- The seat on which a robot arm's cast foot is bolted, on top of a welded pedestal.
- Datum: the vertical axis, at the foot's underside.
- The foot has eight 25 mm holes, 460 mm from the axis, 8° to either side of each diagonal. It is 26 mm thick there.
- Two 20 mm locating pins stand 460 mm from the axis, at −45° and 135°.
- The foot's corners reach 502 mm out.
- Below: a steel shell, 970 mm outside and 10 mm thick, to be welded on.
- A hand hole under the foot reaches 296 mm from the axis and must stay accessible from below.
- Overturning moment 40 kNm; twist in a crash 55 kNm, once.
- 300 a year, for a dusty indoor hall.

Flatness and eight strong threads are what the foot needs. Welding would pull a finished face out of true, so the ring is flame-cut from S235 plate and welded to the shell first. Only then is it faced and drilled.

It finishes 28 mm thick. A 55 mm M24 bolt through the foot and a 4 mm washer then has 25 mm of thread and doesn't stick out below. The worst bolt pulls 4 × 40 / (8 × 0.92) = 22 kN, and the crash adds 55 / (8 × 0.46) = 15 kN of shear on each. The threads lie just inside the shell, so the pull has almost no lever on the plate.

Two reamed 20 mm holes take the pins, so that an exchanged arm returns to its place. The outside, 1,040 mm, carries the foot's corners. The 620 mm opening clears the hand hole by 14 mm.

The part in CadQuery (millimetres):

```python
"""Top plate. Its underside lies at z = 0; the foot stands on its upper face, at z = 28."""

import math
import cadquery as cq


def polar(radius, angle):
    return radius * math.cos(math.radians(angle)), radius * math.sin(math.radians(angle))


def ring(count, pcd, start=0):
    return tuple(polar(pcd / 2, start + 360 * k / count) for k in range(count))


def fans(pcd, middles, count, step):
    return tuple(polar(pcd / 2, middle + step * (k - (count - 1) / 2)) for middle in middles for k in range(count))


TOP_D, TOP_T, TOP_BORE = 1040, 28, 620
FOOT_SPOTS, FOOT_PIN_SPOTS = fans(920, (45, 135, 225, 315), 2, 16), ring(2, 920, -45)

plate = (
    cq.Workplane("XY")
    .circle(TOP_D / 2)
    .circle(TOP_BORE / 2)
    .extrude(TOP_T)
    .faces(">Z")
    .workplane()
    .pushPoints(FOOT_SPOTS)
    .hole(24)
    .faces(">Z")
    .workplane()
    .pushPoints(FOOT_PIN_SPOTS)
    .hole(20)
)

result = plate
```
